Where a robot's forearm meets its wrist, five lines pass side by side: four electric leads of 6 mm, with an air tube of 8 mm in the middle. Behind this point they twist by up to 190° either way as the forearm turns; just ahead of it sit plug connectors that must feel none of that. Something has to grip the lines here. It can sit in an 80 mm bore, where the end of a tube closes on a shoulder and leaves a gap of 2.4 mm; the tube is open inside to 68 mm, the shoulder to about 71. The leads arrive with their connectors already fitted. 400 a year.

The connectors won't pass through a small hole, so the lines must go in sideways. A rubber disc does that: one slit, 1 mm wide, runs from the rim through all five holes, and the lines are pressed in one after another.

The holes stand in a row at 10 mm pitch and are 0.4 mm smaller than their lines, 5.6 and 7.6 mm, so the rubber grips without crushing the air tube. The row is about 46 mm long and stays inside the 68 mm opening.

The disc is 3 mm thick and is squeezed to 2.4 when the tube closes on it, which stops it from turning with the twist. Its rim measures 80.4 mm in an 80 mm bore, and that press also closes the slit. It is flat, so it is laser cut from sheet and needs no mould at 400 a year.

The model, in build123d:

```python
"""Lead bush."""

import math
from typing import NamedTuple
from build123d import *

PITCH = {3: 0.5, 4: 0.7, 5: 0.8, 6: 1, 8: 1.25, 10: 1.5, 12: 1.75, 14: 1, 16: 2, 36: 1.5}  # 14 and 36 are the fine threads of fittings
TAP_DRILL = {3: 2.5, 4: 3.3, 5: 4.2, 6: 5, 8: 6.8, 10: 8.5, 12: 10.2, 14: 13, 16: 14, 36: 34.5}
DRILL_POINT = 0.3  # height of a 118 degree point, in diameters


def polygon(points):
    return Face(Wire.make_polygon(points))


def turned(profile, on=Plane.XY, mode=Mode.ADD):
    """Revolves the outline (radius, height) about the normal of on."""
    return revolve(on * polygon([(r, 0, z) for r, z in profile]), Axis(on.origin, on.z_dir), mode=mode)


def rod(d, start, end, on=Plane.XY, mode=Mode.ADD, taper=0):
    """A cylinder from height start to end; with taper it narrows toward end."""
    return turned([(0, start), (d / 2, start), (d / 2 - abs(end - start) * math.tan(math.radians(taper)), end), (0, end)], on, mode)


def prism(face, start, end, on=Plane.XY, mode=Mode.ADD, taper=0):
    """Extrudes a flat outline from height start to end; with taper it narrows toward end."""
    way = on.z_dir * math.copysign(1, end - start)
    placed = on.offset(start) * face
    return extrude(placed if placed.normal_at().dot(way) > 0 else -placed, abs(end - start), dir=way, taper=taper, mode=mode)


class Holes(NamedTuple):
    """Holes that go depth below the face on: "plain", "reamed" or "tapped"."""

    on: Plane
    spots: list
    d: float
    depth: float
    kind: str = "plain"
    through: bool = True
    sink: tuple = ()  # counterbore above the face: diameter, height
    above: float = 0  # rough metal above the face

    @property
    def drill(self):
        return TAP_DRILL[self.d] if self.kind == "tapped" else self.d - (0.2 if self.d < 13 else 0.5) if self.kind == "reamed" else self.d

    @property
    def drilled(self):
        """Depth of the drill's full diameter."""
        return self.depth + (2.5 * PITCH[self.d] if self.kind == "tapped" and not self.through else 0)

    def solids(self):
        r, tip = self.d / 2, self.drill / 2
        top = [(0, self.sink[1]), (self.sink[0] / 2, self.sink[1]), (self.sink[0] / 2, 0), (r, 0)] if self.sink else [(0, self.above), (r, self.above)]
        end = [(0, -self.depth)] if self.through else [(tip, -self.depth), (tip, -self.drilled), (0, -self.drilled - DRILL_POINT * self.drill)]
        one = Solid.revolve(polygon([(x, 0, z) for x, z in dict.fromkeys([*top, (r, -self.depth), *end])]), 360, Axis.Z)
        return [self.on.location * Pos(*spot) * one for spot in self.spots]

    @property
    def mouths(self):
        return [self.on.from_local_coords(spot) for spot in self.spots]

    def threads(self):
        return [{"male": False, "d": self.d, "pitch": PITCH[self.d], "from": tuple(self.on.from_local_coords((*s, 0))), "to": tuple(self.on.from_local_coords((*s, -self.depth)))} for s in self.spots]


def machine(*features):
    """Cuts the features from the part that is being built."""
    for feature in features:
        add(feature.solids(), mode=Mode.SUBTRACT)


AIR_TUBE = 8
NECK_PILOT = 80
BUSH_T = 3
BUSH_GRIP = 0.4
BUSH_SLIT = 1
BUSH_ROW = 10
LEADS = {  # of each motor's power lead and of its encoder's: diameter, and place in the robot's cable bundle, which isn't used here
    "J1": ((11, -7.5, 5.5), (6, -2, 12)), "J2": ((12, 8.5, 2), (6, 5, 10.5)), "J3": ((7, -11, -3), (6, -8, -8.5)),
    "J4": ((6, 10, -6.5), (6, 5.5, -10.5)), "J5": ((6, -0.5, 0.5), (6, 0.5, 6.5)), "J6": ((6, 3.5, -5), (6, -4.5, -4)),
}
WRIST_LEAD = LEADS["J6"][0][0]
d = NECK_PILOT + BUSH_GRIP
thickness = BUSH_T
grips = [WRIST_LEAD, WRIST_LEAD, AIR_TUBE, WRIST_LEAD, WRIST_LEAD]

row = [BUSH_ROW * (k - (len(grips) - 1) / 2) for k in range(len(grips))]
with BuildPart() as disc:
    rod(d, 0, thickness)
    machine(*(Holes(Plane.XY.offset(thickness), [(x, 0)], lead - BUSH_GRIP, thickness) for x, lead in zip(row, grips)))
    prism(polygon([(row[0], -BUSH_SLIT / 2), (d, -BUSH_SLIT / 2), (d, BUSH_SLIT / 2), (row[0], BUSH_SLIT / 2)]), 0, thickness, mode=Mode.SUBTRACT)

result = disc.part
```
